The battery of a small quadcopter hangs under the frame and is changed after every heat. This part gives its strap something to hold. Positions are from the frame centre, with y lengthwise.

- Four M3 screws come from below at (±5.4, ±6.6). They also clamp the arms of the frame, so the part stands in their grip. Above the part, a 5 mm round spacer on each holds it 3 mm under the frame.
- The strap is 8 mm wide and 1.5 mm thick. It crosses over the part at y = 0 and closes round the battery.
- The battery is 25 mm wide, 44 mm long and 42 g, with a soft pad between. At 7.1 g, with all four propellers at peak thrust, it pulls with 2.9 N.
- Lock nuts, 4 mm across flats, sit under the frame at (±10, ±10). They must stay in sight and within reach, from below, of a socket 5.5 mm across outside.
- Light, for outdoor use; 2,000 a year.

2.9 N over four screws is about 0.7 N each, so stiffness is no issue and low mass decides. Phenolic laminate 1.5 mm thick has about half the density of aluminium and does not conduct beside the battery's leads. It is routed from sheet.

The grip of the screws is the larger load. Tightened to 0.6 N m, an M3 screw pulls with about 0.6 / (0.2 × 0.003) = 1000 N. Under a spacer, 5 mm outside and 3.2 mm inside, that presses on 11.6 mm² with 86 MPa. The laminate bears over 200 MPa across its layers, so it holds. It creeps a little under such a load, though, and the arms depend on these screws: they are tightened again after the first flights.

The middle is 16 mm wide, which leaves 1 mm of material outside each 3.2 mm screw hole. The plate is 27 mm long, to steady the battery fore and aft. At full width those ends would block the socket, so they narrow to 13 mm. The nearest edge is then 3.1 mm from a nut's centre, and the socket passes.

The inner corners where the width changes have a 0.85 mm radius, which a small cutter leaves by itself. The outer corners are rounded at 2.6 and 2 mm.

The model, in build123d:

```python
"""Battery plate. Hangs on four M3 screws; the strap runs between it and the frame. Its underside is at z = 0."""

from build123d import *

M3_HOLE = 3.2
PLATE_T = 1.5
ARM_SCREW_AT = (5.4, 6.6)
RELIEF_R = 0.85
PACK_PLATE, PACK_PLATE_R, PACK_PLATE_END_W = (16, 27), 2, 13  # its ends are narrow, so that the lock nuts stay in sight and reach
CORNERS = [(-1, 1), (-1, -1), (1, -1), (1, 1)]  # rear right, front right, front left, rear left


def four(x, y):
    return [(sx * x, sy * y) for sx, sy in CORNERS]


def blend(sketch, places, radius):
    """Rounds the sketch's corner that is nearest to each place."""
    for place in places:
        fillet(sketch.vertices().sort_by_distance((*place, 0))[0], radius)


wide, long = PACK_PLATE
margin = wide / 2 - ARM_SCREW_AT[0]
with BuildPart() as plate:
    with BuildSketch() as outline:
        RectangleRounded(wide, 2 * (ARM_SCREW_AT[1] + margin), margin)
        RectangleRounded(PACK_PLATE_END_W, long, PACK_PLATE_R)
        blend(outline, four(PACK_PLATE_END_W / 2, ARM_SCREW_AT[1] + margin), RELIEF_R)
    extrude(amount=PLATE_T)
    with Locations(four(*ARM_SCREW_AT)):
        Hole(M3_HOLE / 2)

result = plate.part
```
